- Hangs a safety laser scanner, 0.67 kg and 100 mm across, at the corner of a steel tray on a driverless vehicle; 600 a year.
- Datum: scanner axis, and the tray's top as z = 0. The scanner looks along +x.
- Its flat back is at x = −50, with two M5 threads at y = ±22, z = 20.
- The tray ends at x = −53. Behind that edge it has two M4 threads at x = −72, y = ±28.
- The scanner hangs down past the edge, so nothing may stand in front of its back face.
- Its scanning plane must stay level over floor joints: allow 5 g.
- Indoors, dry.

The scanner's back is upright and the tray is flat, so an angle with one bend joins them. The foot points away from the scanner, which leaves everything in front of x = −50 free.

It is laser-cut and bent from 4 mm S235 and painted. Width is cheap stiffness here: 76 mm takes both screw pairs and resists the scanner's nod. At 5 g the scanner pulls with 33 N about 50 mm out, or 1.6 N m. At the upright's two holes 65 mm of width remain: 1,600/(65 × 4²/6) = 9 MPa.

The foot is 36 mm deep and the upright 32 mm high. The M5 holes lie 20 mm up, where their screw heads clear the 4 mm inner bend radius. Plain clearance holes, 5.5 and 4.5 mm, let the scanner be rolled and turned about half a degree each way before the screws are tightened. They don't set its nod, which follows the bend: if that is 1° off, a 0.5 mm shim under the front or rear edge of the foot's 28 mm flat levels the scanning plane.

CAD program (build123d, mm):

```python
"""Scanner bracket. The origin lies on the scanner's axis, which looks along +x; z = 0 is the tray's top."""

from build123d import *

CLEAR = {3: 3.4, 4: 4.5, 5: 5.5, 6: 6.6, 8: 9, 10: 11, 12: 13.5}
DECK_Z = 110
DECK_T = 12
DECK_TOP = DECK_Z + DECK_T
POST_L = 80
TRAY_Z = DECK_TOP + POST_L
TRAY_T = 4
TRAY_TOP = TRAY_Z + TRAY_T
SCANNER_D = 100
SCANNER_SCREWS, BRACKET_W, BRACKET_FOOT, BRACKET_H, BRACKET_SCREWS = (44, 226), 76, 36, 32, (22, 56)
DOWN = (Align.CENTER, Align.CENTER, Align.MAX)


def facing(origin, way, x=None):
    """A place whose z axis points that way."""
    return Plane(origin, z_dir=way, x_dir=x).location


def bore(d, depth):
    """A hole down from each place in hand."""
    Cylinder(d / 2, depth, align=DOWN, mode=Mode.SUBTRACT)


def folded(plane, points, t, r):
    """The section of a bent sheet whose metal lies to the left of the points; r is the inner radius."""
    line = [Vector(p) for p in points]
    runs = [(b - a).normalized() for a, b in zip(line, line[1:])]
    left = [Vector(-v.Y, v.X) for v in runs]
    back = [p + (a + b) * (t / (1 + a.dot(b))) for p, a, b in zip(line, left[:1] + left, left + left[-1:])]
    with BuildSketch(plane) as section:
        Polygon(*[(p.X, p.Y) for p in line + back[::-1]], align=None)
        for k, (a, b) in enumerate(zip(runs, runs[1:]), 1):
            inside, outside = (back[k], line[k]) if a.cross(b).Z > 0 else (line[k], back[k])
            fillet(section.vertices().sort_by_distance(inside)[0], r)
            fillet(section.vertices().sort_by_distance(outside)[0], r + t)
    return section.sketch


BRACKET_HOLES = [(-SCANNER_D / 2 - BRACKET_SCREWS[0], i * BRACKET_SCREWS[1] / 2) for i in (-1, 1)]

face = -SCANNER_D / 2
with BuildPart() as bracket:
    extrude(folded(Plane.XZ, [(face - BRACKET_FOOT, 0), (face, 0), (face, BRACKET_H)], TRAY_T, TRAY_T), amount=BRACKET_W / 2, both=True)
    with Locations(*[(x, y, TRAY_T) for x, y in BRACKET_HOLES]):
        bore(CLEAR[4], TRAY_T)
    with Locations(*[facing((face, i * SCANNER_SCREWS[0] / 2, SCANNER_SCREWS[1] - TRAY_TOP), (1, 0, 0)) for i in (-1, 1)]):
        bore(CLEAR[5], TRAY_T)

result = bracket.part
```
